A stepper motor's rear shaft has to turn a long aluminium tube, which drives the belt at the far side of a gantry. Your piece joins the two, in line.

Datum: the motor's back face. The shaft is 8 mm in diameter and 16 mm long, with a flat 0.5 mm deep. The tube is 22.225 mm outside with a 2.4 mm wall, and begins 24 mm from the datum. A 4 mm hole runs across it, 12 mm from its end.

Torque is at most 1.8 N m and reverses at every change of direction, so there must be no play. The motor must come off without damage to the tube. Leave at least 1 mm to the motor's back face. Nothing may stand out beyond the tube's diameter, because cables run close by. 300 a year.

The two ends must run true to each other, so it is turned from free-cutting steel: first the plug, then the bore is reamed while the plug is held in a collet. Zinc plating keeps rust off.

The plug is 17.2 mm in diameter and 24 mm long, with 0.1 mm all round for adhesive. A 4 mm pin crosses it, 12 mm in. Should the bond fail, the pin alone carries 1.8 N m at about 100 N per side, 8 MPa.

The collar, 22 mm long, has the tube's own diameter and starts 2 mm off the motor. Its 8.02 mm bore is 16 mm deep and holds 14 mm of the shaft. An M4 set screw clamps on the flat and can be undone; whether it stays free of play as the torque reverses is to be tested. It lies sunk in the 7 mm wall, so nothing sticks out.

The part in CadQuery (millimetres):

```python
"""Coupling. z = 0 is the collar's end face, 2 mm from the motor's back face; z runs toward the tube."""

import cadquery as cq

SLIP = 0.02
MOTOR_SHAFT = 8
REAR_SHAFT_L = 16
DRIVE_TUBE_D = 22.225
DRIVE_TUBE_WALL = 2.4
PLUG_L = 24
COUPLING_L = 22
SHAFT_PIN = 4

PLUG_R = DRIVE_TUBE_D / 2 - DRIVE_TUBE_WALL - 0.1      # a bond line of 0.1


def plug_end(z):
    """The end of the profile, from z on, that is bonded and pinned in the drive tube."""
    return [(DRIVE_TUBE_D / 2, z), (PLUG_R, z), (PLUG_R, z + PLUG_L - 1), (PLUG_R - 1, z + PLUG_L), (0, z + PLUG_L)]


shaft_bore = cq.Workplane("XY").circle((MOTOR_SHAFT + SLIP) / 2).extrude(REAR_SHAFT_L)
screw_hole = cq.Workplane("YZ", origin=(0, 0, 8)).circle(4 / 2).extrude(DRIVE_TUBE_D)
pin_hole = (
    cq.Workplane("YZ", origin=(0, 0, COUPLING_L + PLUG_L / 2))
    .circle(SHAFT_PIN / 2)
    .extrude(DRIVE_TUBE_D, both=True)
)

coupling = (
    cq.Workplane("XZ")
    .polyline([(0, 0), (DRIVE_TUBE_D / 2 - 0.5, 0), (DRIVE_TUBE_D / 2, 0.5), *plug_end(COUPLING_L)])
    .close()
    .revolve(360, (0, 0, 0), (0, 1, 0))
    .cut(shaft_bore)
    .cut(screw_hole)
    .cut(pin_hole)
)

result = coupling
```
